- Main floor of a 172 kg outdoor robot; everything hangs from it or stands on it. 150 a year.
- Datum: robot's middle, plate's underside; x across, y along.
- Four steering joints at x ±185, y ±242.5: an 82 mm barrel passes up through the floor, a 92 × 112 flange bears from below, with M6 threads at ±32, ±44.
- Each joint brings 420 N upward, and 340 N sideways at the ground, 252 mm below.
- Upright webs stand on top at x ±116, y ±184.5 and ±297.5. A battery channel, 212 wide, hangs below and runs across, with its walls at y ±106. End walls meet the floor's ends at y ±382.
- Side skins, inner faces at x ±237, take M4 screws at y ±171 and ±314; side panels at x ±220, y ±78. All are 25 mm up.
- Electrical units need 36 M4 threads, placed by the wiring layout.
- Two nylon M6 screws, threaded down through the floor at (147, ±50), keep the battery from lifting.
- Three looms pass at (178, 0), (36, 338), (-62, -338), in grommets for 30 mm holes, and four sensor leads at (±190.6, ±354.1), in grommets for 11 mm holes.

The floor must join to webs all over its top and hold many small threads, so I take weldable S235, laser cut. At 4 mm an M4 thread has more than five turns, and no inserts are needed.

A sideways slide gives 340 N × 0.252 m = 86 N m at a joint. Across screws 64 mm apart, two on each side, that is 0.67 kN a screw, which M6 carries easily. The barrel holes are 82.5 mm and the screw holes 6.6 mm, so a joint drops into place without forcing.

The skins need upright faces at the edge. Rather than weld on brackets, I bend up twelve tabs from the same blank, eight at x ±237 and four at ±220, each 33 mm high overall with one M4 thread. The threads are tapped in a jig after bending, so that the tabs' holes line up with the skins. The corners are cut at 30° to follow the robot's outline.

The part in build123d (millimetres):

```python
"""Chassis plate. Here z is measured from the ground, so the plate's underside is at z = 252."""

from math import cos, radians, sin, tan
from build123d import *

WHEELBASE, TRACK = 485, 370
CORNER = 30  # angle of the cut corners to the ends
SHELL = (239, 388, 417, 30)
SKIN_T = 2
SILL_X = 220
SILL_SCREW_Y = 78
SHELL_TOP_Z = 284
POD_U = -12
PLATE_Z = 252
PLATE_T = 4
FLOOR_Z = PLATE_Z + PLATE_T
TAB_Y, TAB_W, TAB_SCREW_Z = (171, 314), 20, 277
LOOM_HOLES, LOOM_D, SONAR_LEAD, SONAR_LEAD_D = ((178, 0), (36, 338), (-62, -338)), 30, 402, 11
HOLD_DOWN = (147, 50)
JOINT_D = 82
MOUNT_SCREW = (32, 44)
UNITS = {
    "Computer": ((0, 112), (170, 110, 58), ((-92, -40), (92, -40), (-92, 40), (92, 40))),
    "Switch": ((-62, 8), (70, 50, 26), ((-42, 0), (42, 0))),
    "Inertial unit": ((22, -8), (36, 36, 20), ((-25, 0), (25, 0))),
    "Converter": ((-174, -80), (62, 130, 40), ((0, -72), (0, 72))),
    "Safety relay": ((-174, 54), (45, 75, 45), ((0, -45), (0, 45))),
    "Contactor": ((178, 70), (44, 44, 52), ((0, -29), (0, 29))),
    "Bus block": ((92, -100), (30, 110, 36), ((0, -62), (0, 62))),
    "Charge relay": ((0, -335), (44, 30, 32), ((-29, 0), (29, 0))),
    "Charge diode": ((85, -340), (36, 44, 30), ((0, -29), (0, 29))),
    "Brake chopper": ((180, -100), (46, 90, 30), ((0, -52), (0, 52))),
    "Receiver": ((0, -367), (44, 20, 14), ((-29, 0), (29, 0))),
    "Wheel drive": ((0, 231), (136, 80, 32), ((-75, -30), (75, -30), (-75, 30), (75, 30))),
}
BOARD_AT = (-25, -105)
CASE_FEET = (50, 68)
SIDES = (-1, 1)
CUT = Mode.SUBTRACT


def outline(points):
    """A closed sketch through (x, y) or (x, y, corner radius)."""
    if sum(a[0] * b[1] - a[1] * b[0] for a, b in zip(points, [*points[1:], points[0]])) < 0:
        points = points[::-1]
    with BuildSketch() as sketch:
        Polygon(*[p[:2] for p in points], align=None)
        for x, y, radius in (p for p in points if len(p) > 2 and p[2]):
            fillet(sketch.vertices().sort_by_distance((x, y, 0))[0], radius)
    return sketch.sketch


def bent(line, thickness, radius):
    """The section of a bent sheet that lies to the left of line; radius is inside the bends."""
    points = [Vector(*p) for p in line]
    ways = [(b - a).normalized() for a, b in zip(points, points[1:])]
    near, far = [], []
    for p, a, b in zip(points, [ways[0], *ways], [*ways, ways[-1]]):
        q, turn = p + Vector(-a.Y - b.Y, a.X + b.X) * (thickness / (1 + a.dot(b))), a.cross(b).Z
        near.append((p.X, p.Y, (abs(turn) > 1e-6) * (radius + thickness * (turn > 0))))
        far.append((q.X, q.Y, (abs(turn) > 1e-6) * (radius + thickness * (turn < 0))))
    return outline(near + far[::-1])


def level(z):
    return Plane.XY.offset(z)


def block(xs, ys, zs, mode=Mode.ADD):
    with Locations((sum(xs) / 2, sum(ys) / 2, sum(zs) / 2)):
        Box(*(abs(b - a) for a, b in (xs, ys, zs)), mode=mode)


def pins(starts, way, diameter, length, mode=Mode.ADD):
    with Locations(*[Plane(start, z_dir=way) for start in starts]):
        Cylinder(diameter / 2, length, align=(Align.CENTER, Align.CENTER, Align.MIN), mode=mode)


def holes(starts, way, diameter, depth):
    pins(starts, way, diameter, depth, CUT)


def flange(start, end, face, out, height, thickness, radius, angle=90):
    """A flange bent from the edge start-end of a sheet's outer face, away from that face's normal."""
    start, end, face, out = map(Vector, (start, end, face, out))
    setback = (radius + thickness) * tan(radians(angle / 2))
    section = bent([(-setback - 0.5, 0), (0, 0), (height * cos(radians(angle)), height * sin(radians(angle)))], thickness, radius)
    extrude(Plane(start, x_dir=out, z_dir=out.cross(-face)) * section, (end - start).length, dir=end - start)


def four(x, y, z):
    return [(i * x, j * y, z) for j in SIDES for i in SIDES]


UP = (0, 0, 1)
DOWN = (0, 0, -1)
RIGHT = (1, 0, 0)
LEFT = (-1, 0, 0)
SIN, COS = sin(radians(CORNER)), cos(radians(CORNER))


def corner_point(distance, u):
    """A place at the front right corner: distance from the middle square to the cut, and u along it toward the side."""
    return distance * SIN + u * COS, distance * COS - u * SIN


def corners(shape, inset=0.0):
    """The two ends of the front right cut of a plan outline: at the side, and at the end."""
    width, length, distance, _ = (size - inset for size in shape)
    return (width, (distance - width * SIN) / COS), ((distance - length * COS) / SIN, length)


SHELL_Y = SHELL[1] - SKIN_T  # inside of the end shell
END_PLATE_Y = SHELL_Y - PLATE_T
UNIT_SCREWS = [(x + dx, s * y + dy) for name, ((x, y), _, screws) in UNITS.items() for s in ((1, -1) if name == "Wheel drive" else (1,)) for dx, dy in screws]
CASE_SCREWS = [(BOARD_AT[0] + x, BOARD_AT[1] + y) for x, y, _ in four(*CASE_FEET, 0)]

inside = SHELL[0] - SKIN_T
side, end = corners(SHELL, 5)
edge = [(0, 0), (205, 0), (205, SILL_SCREW_Y + 20), (222, SILL_SCREW_Y + 20), (222, TAB_Y[0] + 14), (side[0], TAB_Y[0] + 14), (side[0], TAB_Y[1] - 14), (222, TAB_Y[1] - 14), (222, TAB_Y[1] + 14), (side[0], TAB_Y[1] + 14), (*side, 18), (end[0] + (end[1] - END_PLATE_Y) / tan(radians(CORNER)), END_PLATE_Y), (0, END_PLATE_Y)]
with BuildPart() as plate:
    extrude(level(PLATE_Z) * outline(edge), PLATE_T)
    for x, y, width in [*[(inside, y, TAB_W) for y in TAB_Y], (SILL_X, SILL_SCREW_Y, 30)]:
        block((200, x - 2 * PLATE_T), (y - width / 2, y + width / 2), (PLATE_Z, FLOOR_Z))
        flange((x, y - width / 2, PLATE_Z), (x, y + width / 2, PLATE_Z), DOWN, RIGHT, SHELL_TOP_Z + 1 - PLATE_Z, PLATE_T, PLATE_T)
        holes([(x, y, TAB_SCREW_Z)], LEFT, 4, PLATE_T)
    holes([(TRACK / 2, WHEELBASE / 2, PLATE_Z)], UP, JOINT_D + 0.5, PLATE_T)
    holes([(TRACK / 2 + x, WHEELBASE / 2 + y, z) for x, y, z in four(*MOUNT_SCREW, PLATE_Z)], UP, 6.6, PLATE_T)
    holes([(*corner_point(SONAR_LEAD, POD_U), PLATE_Z)], UP, SONAR_LEAD_D, PLATE_T)
    mirror(about=Plane.YZ)
    mirror(about=Plane.XZ)
    holes([(x, y, PLATE_Z) for x, y in LOOM_HOLES], UP, LOOM_D, PLATE_T)
    holes([(x, y, PLATE_Z) for x, y in UNIT_SCREWS + CASE_SCREWS], UP, 4, PLATE_T)
    holes([(HOLD_DOWN[0], s * HOLD_DOWN[1], PLATE_Z) for s in SIDES], UP, 6, PLATE_T)

result = plate.part
```
